We need the belly of a 3.3 kg floor-cleaning robot, 100,000 a year. Datum: the floor under its centre, x right, y forward.

It closes a chassis floor at z 16, may hang down to z 9.5 (behind y −48 only to z 9.8, as the mop plate below rises to z 9.7 there), and must ride over 15 mm sills. Outline: radius 175 from y −88.5 to −7.5, radius 169 ahead of that. Chassis holes for 2.9 screws: (±133, −75), (±52, 27), (±90, 133), (0, 102).

It holds up a 215 g battery, 134 × 38 at (0, 62), with its underside at z 12.8. The battery's lead runs along its front at y 81, then back and up into a plug at (−76, 64); keep ribs out of x −83 to −69, y 56 to 86 for it. Leave openings for:
- wheels and arms: x ±(104.2 to 126.3), y ±37.6; x ±(124.5 to 145.4), y −26.6 to 60
- roller unit: x ±110, y −37.6 to 19.8, and x −102 to 99 back to y −48; its duct x ±47 back to y −56, then ±38 narrowing to ±32 at y −80
- caster, 42 across, at (0, 138)
- brush shaft, 12 across, at (100, 101.5), and round it the drive's boss, 14.4 across, which reaches down to z 14.4
- sensors, 17 × 7: (±48, 149) turned ∓18°, (±155, 28) turned 90°, (−22, 107)
- charging pads, 20 × 14: (±42, 133); beside each, out to x ±60, its brim lies against the chassis, with a screw head at (±56, 133) that reaches down to z 13.7
- water outlet, 5 across: (−54, −64)

The openings and screws are given, so the work lies in stiffness and in the edge that meets a sill. I mould it in ABS as a shallow dish whose underside is at z 10, with a floor 2.8 thick that carries the battery at z 12.8.

The rim slopes from z 15 down to z 10 over 12 mm at the front, about 23°, so a sill lifts the nose instead of stopping it.

So many openings would leave the floor limp. All but the charging pads' and the water outlet's therefore get a wall 1.6 thick that stands up to the chassis at z 16, and ribs of the same height run along and across between them. They stop short of the battery and its lead.

The seven screw bosses are 10.4 across. Five of the heads sink 4 mm into the belly and bear on 2 mm of plastic, so they can't catch on a rug. The front two, at (±90, 133), lie in the sloping rim, where a pocket that ends at the same height is only 1.1 mm deep at its outer edge: their 2.4 mm heads would stand about 0.7 mm proud, and a sill or rug could catch them. These two pockets therefore go 1 mm deeper, to z 15, which sinks the heads about 0.3 mm below the slope; the 1 mm of plastic left is clamped flat against the chassis. All openings and ribs run along the pull, so the mould needs no slides. A recess 0.3 deep takes the rating plate.

The part in FreeCAD (millimetres):

```python
"""Bottom cover."""

import math
import FreeCAD as App
import Part
from FreeCAD import Vector

WALL = 2.2
DRAFT = 0.6
CLEAR = 3.2
BODY_R = 175
FRONT_R = 169
COVER_Z = 10
COVER_TOP = 12.8
FLOOR_Z = 16
GAP_Y = -7.5
BULKHEAD_Y = -88.5
ARM_X = 125.3
HOUSING_X = (84, 102, 147.6)
CASTER_Y = 138
FORK_R = 21
ROLLER_Y = -12
MOUTH_Y = -78.8
MOUTH_HALF = 30
DUCT_HALF = 46
BRUSH_AT = (100, 101.5)
DRIP_AT = (-54, -64)
BATTERY_Y = 62
CONTACT_AT = (42, 133)
CONTACT_W = 20
CONTACT_L = 14
CLIFF_AT = ((48, 149, -18), (-48, 149, 18), (155, 28, 90), (-155, 28, 90))  # x, y, angle
OPTICAL_AT = (-22, 107)


def pair(*points):
    """The points and their images on the left side."""
    return [(side * x, y) for x, y in points for side in (1, -1)]


RIM_SCREWS = pair((90, 133))  # these lie in the sloping rim
COVER_SCREWS = [*pair((133, -75), (52, 27)), *RIM_SCREWS, (0, 102)]
FLOOR_SENSORS = (*CLIFF_AT, (*OPTICAL_AT, 0))


def rect(x0, x1, y0, y1):
    """The corners of a rectangle, counterclockwise."""
    return [Vector(x0, y0, 0), Vector(x1, y0, 0), Vector(x1, y1, 0), Vector(x0, y1, 0)]


def pad(at, w, h, angle=0):
    turn = App.Rotation(Vector(0, 0, 1), angle)
    return [Vector(at[0], at[1], 0) + turn.multVec(p) for p in rect(-w / 2, w / 2, -h / 2, h / 2)]


def both(plan):
    """The plan and its image on the left side."""
    return [plan, [Vector(-p.x, p.y, 0) for p in reversed(plan)]]


def ahead(y):
    return rect(-200, 200, y, 200)


def outline(plan, z, grow=0, r=0):
    """The wire round a convex plan at height z, moved out by grow; r rounds the corners of the plan."""
    sides = [(b - a).normalize() for a, b in zip(plan, plan[1:] + plan[:1])]
    corners, arcs = [], []
    for i, p in enumerate(plan):
        u, v = sides[i - 1], sides[i]
        out = Vector(u.y + v.y, -u.x - v.x, 0) * (1 / (1 + u.dot(v)))
        up = Vector(0, 0, z)
        corners.append(p + out * grow + up)
        centre = p - out * r + up
        arcs.append([centre + n * (r + grow) for n in (Vector(u.y, -u.x, 0), out * (1 / out.Length), Vector(v.y, -v.x, 0))])
    if not r:
        return Part.makePolygon(corners + corners[:1])
    edges = []
    for arc, following in zip(arcs, arcs[1:] + arcs[:1]):
        edges.append(Part.Arc(*arc).toShape())
        edges.append(Part.LineSegment(arc[2], following[0]).toShape())
    return Part.Wire(edges)


def lean(z0, z1):
    return abs(z1 - z0) * math.tan(math.radians(DRAFT))


def prism(plan, z0, z1, grow=0, r=0):
    """The plan, extruded from z0 to z1; its sides lean in by the draft on the way."""
    ends = [outline(plan, z0, grow, r), outline(plan, z1, grow - lean(z0, z1), r)]
    return Part.makeLoft(ends, True, True)


def disc(d, at, z0, z1):
    """A drafted round, widest at z0."""
    return Part.makeCone(d / 2, d / 2 - lean(z0, z1), z1 - z0, Vector(at[0], at[1], z0))


def bore(d, at):
    """A plain hole through the cover."""
    return Part.makeCylinder(d / 2, FLOOR_Z - COVER_Z, Vector(at[0], at[1], COVER_Z))


def spin(*profile):
    """A profile in r and z, revolved about the upright axis."""
    points = [Vector(0, -r, z) for r, z in profile]
    face = Part.Face(Part.makePolygon(points + points[:1]))
    return face.revolve(Vector(0, 0, 0), Vector(0, 0, 1), 360)


def cover_dish(inner):
    """The bottom cover's outside, or the room in it."""
    z, wall = (COVER_TOP, WALL) if inner else (COVER_Z, 0)
    bands = []
    for radius, run, plan in ((BODY_R, 15, rect(-200, 200, BULKHEAD_Y + wall, GAP_Y - wall)), (FRONT_R, 12, ahead(GAP_Y - 4))):
        edge = [(radius - 3, FLOOR_Z)] if inner else [(radius, FLOOR_Z - 1), (radius, FLOOR_Z)]
        band = spin((0, z), (radius - run - 0.3 * inner, z), *edge, (0, FLOOR_Z))
        bands.append(band.common(prism(plan, FLOOR_Z, z)))
    return bands[0].fuse(bands[1]).removeSplitter()


def duct_plan(inset, past=0):
    flare = (DUCT_HALF - MOUTH_HALF) / (ROLLER_Y - MOUTH_Y)
    rear = MOUTH_HALF - inset - flare * past
    return [Vector(-rear, MOUTH_Y - past, 0), Vector(rear, MOUTH_Y - past, 0),
            Vector(DUCT_HALF - inset, ROLLER_Y, 0), Vector(-DUCT_HALF + inset, ROLLER_Y, 0)]


def openings(z0, z1, grow=0):
    """The openings for wheels, roller, caster, brush and sensors, as drafted solids."""
    plans = [
        *both(rect(HOUSING_X[1] + WALL, ARM_X + 1, -37.6, 37.6)),
        *both(rect(ARM_X - 0.8, HOUSING_X[2] - WALL, -26.6, 60)),
        rect(-101.8, 99.3, -48, 17.4),
        duct_plan(-2.5, 1.5),
        rect(-110, 110, -37.6, 19.8),
        rect(-47, 47, -56, 0),
    ]
    solids = [prism(plan, z0, z1, grow) for plan in plans]
    solids.append(disc(2 * FORK_R + 2.6 + 2 * grow, (0, CASTER_Y), z0, z1))
    solids.append(disc(16 + 2 * grow, BRUSH_AT, z0, z1))
    solids += [prism(pad((x, y), 17.6, 7.6, angle), z0, z1, grow, 2) for x, y, angle in FLOOR_SENSORS]
    return solids


# room in the cover, less the rims round the openings, the ribs and the screw bosses
rims = openings(COVER_TOP, FLOOR_Z, 1.6)
ribs = [
    rect(72, 73.6, 20, 140),
    rect(-73.6, -72, 20, 56),
    rect(-73.6, -72, 86, 140),
    *both(rect(72, 73.6, -87, -48)),
    rect(-125, 125, 35, 36.6),
    rect(-92, 92, 87, 88.6),
    rect(-126, 126, -76, -74.4),
]
walls = rims + [prism(plan, COVER_TOP, FLOOR_Z) for plan in ribs]
walls += [disc(10.4, at, COVER_TOP, FLOOR_Z) for at in COVER_SCREWS]
room = cover_dish(True).cut(walls[0].multiFuse(walls[1:]).removeSplitter())

cover = cover_dish(False).cut(room)
holes = openings(COVER_Z, FLOOR_Z)
holes += [prism(plan, COVER_Z, FLOOR_Z) for plan in both(pad(CONTACT_AT, CONTACT_W + 0.6, CONTACT_L + 0.6))]
cover = cover.cut(holes[0].multiFuse(holes[1:]).removeSplitter())
for at in COVER_SCREWS:
    cover = cover.cut(disc(6.6, at, COVER_Z, FLOOR_Z - (1 if at in RIM_SCREWS else 2)))  # deeper in the rim, so that no head stands proud of its slope
    cover = cover.cut(bore(CLEAR, at))
cover = cover.cut(bore(5.4, DRIP_AT))
seat = Part.Face(outline(pad((0, BATTERY_Y), 100, 30), COVER_Z, r=3)).extrude(Vector(0, 0, 0.3))  # seat of the rating plate
cover = cover.cut(seat)

result = cover.removeSplitter()
Part.show(result)
```
